A flap on a cabinet door turns on two short pins. Design the one piece that carries both. Datum: the level turning axis and the flap's centre line, in mm.

- Mounting: a steel wall 19 behind the axis; M4 screws come from behind at x ±33, 4 above the axis.
- Pins: 3 diameter, centred at x ±33, clips 26.4 apart.
- Flap arms: 3 thick at x ±40. Their tails sweep the wall side from 13 below to 8 above the axis, and must stop there, 13 to 16.5 behind it.
- Right pin: spring, 5.3 x 13.2, with a 0.7 wire leg to hold. Left pin: damper, 7 x 14, with a 2 x 3.8 arm to hold, 3.5 below the axis and reaching 18 back.
- The door's skin leaves 3.5 round the axis above and in front; higher up it lies 12.4 behind the axis.

Leaning on the flap presses each tail on its stop with 61 N. 250 a year, indoors.

Both pins must stay in line, so a single 92 x 32 x 6 mm sole carries all four lugs. Slots, pockets and lugs in one small piece would need a costly mould; at 250 a year I print it in PA12 powder.

The lugs are 4 mm thick and stand 18 mm apart on each side, enough for an arm with the spring or the damper beside it. Their tips have a 3.2 mm radius, inside the 3.5 mm that the skin leaves, and 3.2 mm holes, drilled to size after printing, give the pins free play.

Slots 4 mm wide let the tails through the sole and end 8 mm above the axis as stops. The 61 N acts on 3 x 3.5 mm, about 6 MPa, with 8 mm of nylon behind it. At their lower end the slots reach 14 mm below the axis. The tails' tips swing at 18.34 mm radius; if the slots ended at 13 mm, the tips would pass the front edge, 13 mm behind the axis, with only 0.04 mm to spare. A powder print can stray by 0.3 mm and the flap would jam. The extra millimetre leaves 0.76 mm.

A 4.5 x 2.3 mm pocket on each side holds the spring's leg or the damper's arm. The screw holes take heat-set M4 inserts as long as the sole is thick. They are 5.6 mm wide, since 5 mm is too tight for the usual insert, and leave 2.2 mm of nylon beside the arm slots. The sole's front stays 13 mm behind the axis, clear of the skin.

CAD program (OpenSCAD, mm):

```openscad
// Pivot bracket. One sole keeps both pins in line. The arms' tails stop at the top of its slots; spring and damper bear in its pockets.
// The origin is on the turning axis at the flap's centre line; X runs along the axis, Y up and Z to the front, away from the steel wall.

$fn = 96;

well_depth = 47;
pivot_depth = 66;
arm_x = 40;
arm_t = 3;
stop_rise = 8;
leg_drop = 4.6;
tail_drop = 14;  // the tails' tips, at 18.34 radius, clear the slot's front edge by 0.76
leg_pocket = [4.5, 2.3];
lug_r = 3.2;
lug_in = 9;
lug_x = 13;
pivot_screw = 4;
sole_half = 16;
sole_t = 6;
sole_z = well_depth - pivot_depth;
bracket_x = arm_x + arm_t / 2 + 0.5 - lug_in;
pin_d = 3;

sole_top = sole_z + sole_t;
eps = 0.01;

function turned(radius, angle) = [radius * cos(angle), radius * sin(angle)];

module both_sides() {
    children();
    mirror([1, 0, 0]) children();
}

module lug_profile() {
    difference() {
        union() {
            polygon([[-tail_drop, sole_top], [lug_r + 2, sole_top], [lug_r, 0], turned(lug_r, 150)]);
            circle(lug_r);
        }
        circle(d = pin_d + 0.2);
    }
}

module lugs() {
    for (x = [bracket_x - lug_x, bracket_x + lug_in])
        translate([x, 0, 0])
            rotate([90, 0, 90])
                linear_extrude(lug_x - lug_in)
                    lug_profile();
}

module sole() {
    length = 2 * (bracket_x + lug_x);
    translate([-length / 2, -sole_half, sole_z])
        cube([length, 2 * sole_half, sole_t]);
}

module sole_cuts() {
    cut_t = sole_t + 2 * eps;
    translate([0, 0, sole_z - eps]) {
        // arm slot
        translate([arm_x - (arm_t + 1) / 2, -tail_drop, 0])
            cube([arm_t + 1, stop_rise + tail_drop, cut_t]);
        // leg pocket
        translate([bracket_x - lug_in, -leg_drop, 0])
            cube([leg_pocket[0], leg_pocket[1], cut_t]);
        // screw hole, for a heat-set M4 insert
        translate([bracket_x, pivot_screw, 0])
            cylinder(d = 5.6, h = cut_t);
    }
}

module bracket() {
    difference() {
        sole();
        both_sides() sole_cuts();
    }
    both_sides() lugs();
}

bracket();
```
